Design the cover that closes the underside of a micro servo and holds its circuit board. With heights from the outer base, it meets a 22.5 x 11.5 mm housing at 6.1 mm; that housing has rebates 0.6 mm deep for locating it: one along each side, 16 mm long and 10.6 mm apart over their outer faces, and one across the -x end, 5 mm long, with its outer face at x -10.8. The board is 19 x 9 x 0.8 mm, less a notch at each corner, 1.1 mm along x and 1.6 mm along y, with its underside at 2.4 mm and parts below it. Four 1.2 mm screws come from below at x ±9.95, y ±4.45; their heads are 2.0 mm across and 1.0 mm high and may not stand proud. Three 0.9 mm wires, side by side, leave over the rim at the +x end through a notch 2.85 mm wide and 0.9 mm high in the housing, and get tugged in use. Dust should stay out. The servo passes a 23 x 12 mm opening, and 50,000 covers are needed yearly.

The cover carries little load but has to locate a board, a lead and four screws without extra pieces, so it is one PA6 moulding, with main walls drafted 0.6 degrees and no undercuts.

Walls and floor are 0.9 mm. Lips 0.5 mm high enter the housing's rebates with 0.05 mm of play, which centres the cover and makes a step against dust. Four ribs hold the board: their ramps guide it down to 0.05 mm of play each side, and ledges at 2.4 mm lap it by 0.4 mm, leaving the middle free for the parts below.

Each corner has a recess 2.5 mm square and 1.0 mm deep, so the screw heads end flush. These recesses are deeper than the floor is thick, so the floor steps up round them and keeps 0.7 mm of wall beside each. A bead standing 0.2 mm above the rim bites into the wires' insulation, so that a tug does not reach the solder joints.

The model, in build123d:

```python
"""Bottom cover."""

from build123d import *

LENGTH = 22.5
WIDTH = 11.5
LOWER_SEAM, UPPER_SEAM = 6.1, 18.3
CORNER_R = 0.9
CHEEK_R = 0.25
SMALL_R = 0.2
DRAFT = 0.6
WALL, COVER_WALL, DECK, DECK_SUNK = 0.9, 0.7, 0.8, 0.7
DECK_TOP = UPPER_SEAM - DECK_SUNK
LIP_HEIGHT = 0.6
LIP_PLAY = 0.05
REBATE, TONGUE_LONG, TONGUE_SHORT = 0.45, 16.0, 5.0
INSIDE_R = 0.35
SCREW_INSET = 1.3
RECESS, RECESS_DEPTH, RECESS_R = 2.5, 1.0, 1.1
SCREW_CLEAR = 1.35
COLUMN_R = 1.3
SCREW_GRID = (LENGTH - 2 * SCREW_INSET, WIDTH - 2 * SCREW_INSET, 2, 2)
UNIT_PLAY = 0.05
BREAK = 0.1
DECK_UNDER = DECK_TOP - DECK
MOTOR_LENGTH = 13.0
MOTOR_TAIL = 0.6
BOARD_SIZE = (19.0, 9.0)
BOARD_THICK = 0.8
BOARD_TOP = DECK_UNDER - MOTOR_LENGTH - MOTOR_TAIL
LEDGE_PITCH, LEDGE_WIDTH, LEDGE_LAP, GUIDE_RAMP = 12.8, 0.8, 0.4, 1.2
WIRE_PITCH = 0.95
GRIP = 0.2
NOTCH_WIDTH = 3 * WIRE_PITCH
ON_FLOOR = (Align.CENTER, Align.CENTER, Align.MIN)


def room(wall, column_r, corner_r=INSIDE_R):
    """The inside of a case part: its walls, and a column round each screw."""
    with BuildSketch() as outline:
        Rectangle(LENGTH - 2 * wall, WIDTH - 2 * wall)
        with GridLocations(LENGTH, WIDTH, 2, 2):
            RectangleRounded(2 * (SCREW_INSET + column_r), 2 * (SCREW_INSET + column_r), column_r, mode=Mode.SUBTRACT)
        at_walls = [v for v in outline.vertices() if abs(v.X) > LENGTH / 2 - wall - 0.001 or abs(v.Y) > WIDTH / 2 - wall - 0.001]
        fillet(at_walls, corner_r)
    return outline.sketch


def drafted_room(wall, column_r, depth):
    """That inside as a core, which narrows from z = 0 up to its depth."""
    with BuildPart() as core:
        extrude(room(wall, column_r), amount=depth)
        draft(core.faces().sort_by(Axis.Z)[1:-1], Plane.XY, DRAFT)
        fillet(core.edges().group_by(Axis.Z)[-1], SMALL_R)
    return core.part


def tongues(play):
    """Where the cover's lips enter the housing: along both sides and the -x end."""
    reach = 2 * (REBATE + play)
    with BuildSketch() as outline:
        Rectangle(TONGUE_LONG - 2 * play, WIDTH - reach)
        with Locations((-LENGTH / 4, 0)):
            Rectangle(LENGTH / 2 - reach, TONGUE_SHORT - 2 * play)
    return outline.sketch


with BuildPart() as cover:
    with BuildSketch(Plane.XY.offset(LOWER_SEAM).reverse()):
        RectangleRounded(LENGTH, WIDTH, CORNER_R)
    extrude(amount=LOWER_SEAM, taper=DRAFT)
    # Lips
    extrude(Plane.XY.offset(LOWER_SEAM) * tongues(LIP_PLAY), amount=LIP_HEIGHT - BREAK)
    # The room for the board, with a step over each screw recess
    step_z = RECESS_DEPTH + DECK
    with Locations(Location((0, 0, LOWER_SEAM + LIP_HEIGHT), (180, 0, 0))):
        add(drafted_room(WALL, COLUMN_R, LOWER_SEAM + LIP_HEIGHT - WALL), mode=Mode.SUBTRACT)
    with BuildSketch(Plane.XY.offset(WALL)):
        with GridLocations(LENGTH, WIDTH, 2, 2):
            RectangleRounded(2 * (RECESS + COVER_WALL), 2 * (RECESS + COVER_WALL), RECESS_R + COVER_WALL)
        RectangleRounded(LENGTH - WALL, WIDTH - WALL, CORNER_R, mode=Mode.INTERSECT)
    extrude(amount=step_z - WALL)
    # Recesses for the screws' heads, with rounded cheeks
    with BuildSketch():
        with GridLocations(LENGTH, WIDTH, 2, 2):
            RectangleRounded(2 * RECESS, 2 * RECESS, RECESS_R)
    extrude(amount=RECESS_DEPTH, mode=Mode.SUBTRACT)
    cheeks = [e for e in cover.edges().filter_by(GeomType.LINE) if abs(e.center().Z - RECESS_DEPTH / 2) < 0.001]
    fillet([e for e in cheeks if abs(e.center().X) > LENGTH / 2 - SMALL_R or abs(e.center().Y) > WIDTH / 2 - SMALL_R], CHEEK_R)
    fillet(cover.edges().group_by(Axis.Z)[0], SMALL_R)
    # Four ribs, whose ramps centre the board and whose ledges carry it
    edge, ledge_z = BOARD_SIZE[1] / 2, BOARD_TOP - BOARD_THICK
    rib = [(edge - LEDGE_LAP, WALL), (edge - LEDGE_LAP, ledge_z), (edge + UNIT_PLAY, ledge_z), (edge + UNIT_PLAY, BOARD_TOP),
           (WIDTH / 2 - COVER_WALL, BOARD_TOP + GUIDE_RAMP), (WIDTH / 2 - COVER_WALL, WALL)]
    with BuildSketch(Plane.YZ.offset(LEDGE_PITCH / 2), Plane.YZ.offset(-LEDGE_PITCH / 2)):
        Polygon(*rib[::-1], align=None)
        mirror(about=Plane.YZ)
    extrude(amount=LEDGE_WIDTH / 2, both=True)
    # The bead that bites into the lead's insulation in the notch and takes the pull off its solder joints
    with Locations((LENGTH / 2 - WALL / 2, 0, LOWER_SEAM)):
        Cylinder(GRIP, NOTCH_WIDTH - 2 * LIP_PLAY, rotation=(90, 0, 0))
    with GridLocations(*SCREW_GRID):
        Cylinder(SCREW_CLEAR / 2, LOWER_SEAM, align=ON_FLOOR, mode=Mode.SUBTRACT)

result = cover.part
```
